A toy gun's muzzle has to end in bright red, so that nobody takes it for a real one. This is that end piece; 200,000 a year. It is small enough to swallow, so it must stay on.

Datum: the barrel's end face, on its axis, in mm.
- The barrel is about 7.5 across at its end and is made of two halves that close round the axis.
- Its end wall is 1.5 thick, with a 4.5 hole, countersunk at the end face to 5.2 across and 0.35 deep.
- Behind the wall is a round chamber, 5.74 in diameter, from 1.5 to 2.8 deep.
- The piece should glow in daylight; there is no lamp behind it.
- It must stand a pull of 90 N.

Clear red polystyrene catches daylight, so the tip glows without a lamp, and it moulds cheaply.

The pull decides the shape. The barrel closes in two halves, so the tip can have a flange that is shut in behind the wall: 5.6 mm across and 1.1 thick, on a 4.4 stem. At 90 N the flange shears at 90/(π x 4.4 x 1.1) = 6 MPa and the hollow stem carries about 7 MPa, both low for polystyrene. Cement stops it from rattling.

Outside, the tip is 6.6 mm across, so it stays within the barrel's end, and it tapers to a blunt nose 6.3 ahead. A small cone fills the corner between stem and shoulder. A blind hole of about 2 mm runs in from the back and stops 2 mm short of the nose, which thins the thick middle and limits sink marks.

The model, in build123d:

```python
"""Rifle tip."""

from build123d import *

WALL = 1.5


def turned(start, way, profile):
    """A profile of (radius, length) revolved about the line from start along way; a third number bows the edge that ends there."""
    plane = Plane(start, z_dir=way)
    points, edges = [plane.from_local_coords((p[0], 0, p[1])) for p in profile], []
    for k, (a, b) in enumerate(zip([points[-1], *points], points)):
        bow = profile[k][2] if len(profile[k]) > 2 else 0
        out = plane.y_dir.cross(b - a).normalized() * bow
        edges.append(Edge.make_bezier(a, (a + b) / 2 + out * 2, b) if bow else Edge.make_line(a, b))
    return Solid.revolve(Face(Wire(edges)), 360, Axis(start, way))


TIP_D, TIP_STEM = 6.6, 4.4
TIP_FLANGE, TIP_FLANGE_Z = 5.6, (WALL + 0.1, WALL + 1.2)  # it is shut in behind the muzzle's wall
nose = [(3, -5), (2, -6.2, -0.25), (0, -6.3)]

r, flange, (low, high), end = TIP_STEM / 2, TIP_FLANGE / 2, TIP_FLANGE_Z, nose[-1][1]
with BuildPart() as tip:
    add(turned((0, 0, 0), (0, 0, 1), [(0, end + 2), (0.85, end + 2.5), (0.98, high), (flange, high), (flange, low), (r, low - 0.02), (r, 0.3), (r + 0.3, 0), (TIP_D / 2, 0), *nose]))

result = tip.part
```
